- Keeps a lift-out battery in place on a robot's tray, and holds the panel socket for its plug.
- Datum: the inner face of the tray's end wall, the top of its floor and the battery's centre line. Left and right are as seen from the wall, looking into the tray.
- Battery: 125 (from the wall) × 180 × 155 high over its rim, 5.6 kg. Up to 129 high its body is 1.5 smaller all round. Its rim stands 1.5 from the wall, and it lifts straight up. A strap holds it down.
- Fixing: four M5 screws come through the wall from outside, 110 either side of the centre, 21 and 75 up.
- Socket: 28 mm body, upright, 155 from the wall and 62 right of the centre, with its flange seated 105 up. Crews push on it with 100 N.
- Hand valves begin 141 from the wall, on the left half.
- Side load in a jolt: 165 N.
- Outdoors, splashed. One a machine, 300 a year.

The wall already closes one side, so the cradle is a fence round the other three, folded from one blank of 1.9 mm 5052-H32 and powder-coated. It leaves 3 beside the battery's body on each side and at the front. It stands from 9 to 85 above the floor, which guides the pack but leaves its top free to grip.

Both legs end in feet turned outward against the wall. They hold pressed-in M5 nuts, so the screws go in from outside with the fence in place. Windows lighten the sides and front.

The front sheet rises on the right into a shelf 46 wide for the socket, away from the valves. A push of 100 N acts 27 from the upright: 2,700 / 27.7 = 97 MPa at the bend, half of yield.

CAD program (build123d, mm):

```python
"""Battery cradle. Fence round three sides of the battery, screwed to the tray's end wall.

x points from the wall into the tray, y to the left and z up. The wall's inner face is at x = -243.1, the top of the floor at z = 52.98."""

import math
from build123d import *

X = Vector(1, 0, 0)
Y = Vector(0, 1, 0)
BOTH = (1, -1)
SKIN, THIN, WALL, PLATE, HEAVY = 1.52, 1.9, 2.28, 3.04, 6.35
RADIUS = {SKIN: 2, THIN: 2, WALL: 3, PLATE: 4, HEAVY: 10}
CLINCH_HOLE = {5: 6.4, 6: 8.7}
TRAY_X = 245
TRAY_BOLT_Z = 128
BATTERY = (125, 180, 155)
CRADLE_LOW, CRADLE_TOP, CRADLE_BOLT_Y, CRADLE_BOLT_Z = 62, 138, 110, (74, TRAY_BOLT_Z)
SHELF_AT, SHELF_W, SHELF_L = (-88, -62, 158), 46, 48  # the battery's socket, on a shelf of the cradle
BATTERY_SOCKET_D = 28


def tan(angle):
    return math.tan(math.radians(angle))


def spot(point, out, across=None):
    """A place at a point, with its z along out and its x along across."""
    return Plane(point, across or (Y if abs(Vector(out).Y) < 0.5 else X), out).location


def spots(out, points):
    return [spot(point, out) for point in points]


CRADLE_HOLES = spots(-X, [(-TRAY_X, s * CRADLE_BOLT_Y, z) for s in BOTH for z in CRADLE_BOLT_Z])


def outline(*corners, chamfers=False):
    """A face through corners (x, y) or (x, y, size); a size rounds that corner, or chamfers it."""
    points, ends = [Vector(*corner[:2]) for corner in corners], []
    for k, (corner, at) in enumerate(zip(corners, points)):
        size = corner[2] if len(corner) > 2 else 0
        back, on = (points[k - 1] - at).normalized(), (points[(k + 1) % len(points)] - at).normalized()
        half = math.acos(max(-1, min(1, back.dot(on)))) / 2
        cut = size if chamfers or not size else size / math.tan(half)
        crown = at + (back + on).normalized() * (size / math.sin(half) - size) if size and not chamfers else None
        ends.append((at + back * cut, crown, at + on * cut))
    edges = []
    for (start, crown, end), following in zip(ends, ends[1:] + ends[:1]):
        if start != end:
            edges.append(Edge.make_three_point_arc(start, crown, end) if crown else Edge.make_line(start, end))
        if end != following[0]:
            edges.append(Edge.make_line(end, following[0]))
    return Face(Wire(edges))


def mirrored(*half):
    """The corners of an outline that is symmetric about x = 0."""
    return [*half, *[(-x, *rest) for x, *rest in half[::-1] if x]]


def panel(plane, t, *corners, mode=Mode.ADD):
    """A flat of sheet that lies on the plane."""
    extrude(plane * outline(*corners), t, dir=plane.z_dir, mode=mode)


def flange(plane, t, start, end, length, corner=5):
    """A square flange behind a bend."""
    panel(plane, t, (start, 0), (end, 0), (end, length, corner), (start, length, corner))


def window(plane, t, x0, x1, y0, y1, corner=5):
    panel(plane, t, (x0, y0, corner), (x1, y0, corner), (x1, y1, corner), (x0, y1, corner), mode=Mode.SUBTRACT)


def setback(t, angle=90):
    """From the corner of two undersides to the start of their bend."""
    return (RADIUS[t] + t * (angle > 0)) * tan(abs(angle) / 2)


def bend(plane, t, start, end, angle=90, radius=None):
    """The axis of a bend on the edge from start to end, with the sheet on its right, and the plane of its flange; a positive angle folds up."""
    a, b, up, radius = plane.from_local_coords(start), plane.from_local_coords(end), plane.z_dir, radius or RADIUS[t]
    along = (b - a).normalized()
    centre, hinge = a + up * (radius + t if angle > 0 else -radius), Axis((0, 0, 0), along)
    origin = centre + (a - centre).rotate(hinge, angle) - along * (a - plane.origin).dot(along)
    return Axis(centre, along * math.copysign(1, angle)), Plane(origin, along, up.rotate(hinge, angle))


def fold(plane, t, start, end, angle=90, radius=None):
    """Adds such a bend, and gives the plane of the flange."""
    a, b, up = plane.from_local_coords(start), plane.from_local_coords(end), plane.z_dir
    axis, beyond = bend(plane, t, start, end, angle, radius)
    add(Solid.revolve(Face(Wire.make_polygon([a, b, b + up * t, a + up * t])), abs(angle), axis))
    return beyond


def pierce(places, d, depth=7):
    """Plain holes that reach depth to each side of the places."""
    with Locations(*places):
        Cylinder(d / 2, 2 * depth, mode=Mode.SUBTRACT)


depth, half = BATTERY[0] + 3, BATTERY[1] / 2 + 1.5 - RADIUS[THIN]
front, leg = Plane((THIN - TRAY_X + depth, 0, 0), Y, X), depth - RADIUS[THIN] - setback(THIN)
with BuildPart() as cradle:
    panel(front, THIN, *mirrored((half, CRADLE_LOW), (half, CRADLE_TOP)))
    for s in BOTH:
        a, b = (CRADLE_LOW, CRADLE_TOP)[::-s]
        side = fold(front, THIN, (s * half, a), (s * half, b), -90)
        flange(side, THIN, -s * a, -s * b, leg, corner=0)
        flange(fold(side, THIN, (-s * a, leg), (-s * b, leg)), THIN, -s * a, -s * b, CRADLE_BOLT_Y - half + 4)
        window(side, THIN, -s * (CRADLE_LOW + 20), -s * (CRADLE_TOP - 20), 22, leg - 22)
        window(front, THIN, s * 10, s * (half - 18), CRADLE_LOW + 20, CRADLE_TOP - 20)
    a, b, top = SHELF_AT[1] - SHELF_W / 2, SHELF_AT[1] + SHELF_W / 2, SHELF_AT[2] - setback(THIN)
    panel(front, THIN, (a, CRADLE_TOP), (b, CRADLE_TOP), (b, top), (a, top))
    flange(fold(front, THIN, (a, top), (b, top)), THIN, a, b, SHELF_L, corner=10)
    pierce([Pos(SHELF_AT)], BATTERY_SOCKET_D + 0.5)
    pierce(CRADLE_HOLES, CLINCH_HOLE[5])

result = cradle.part
```
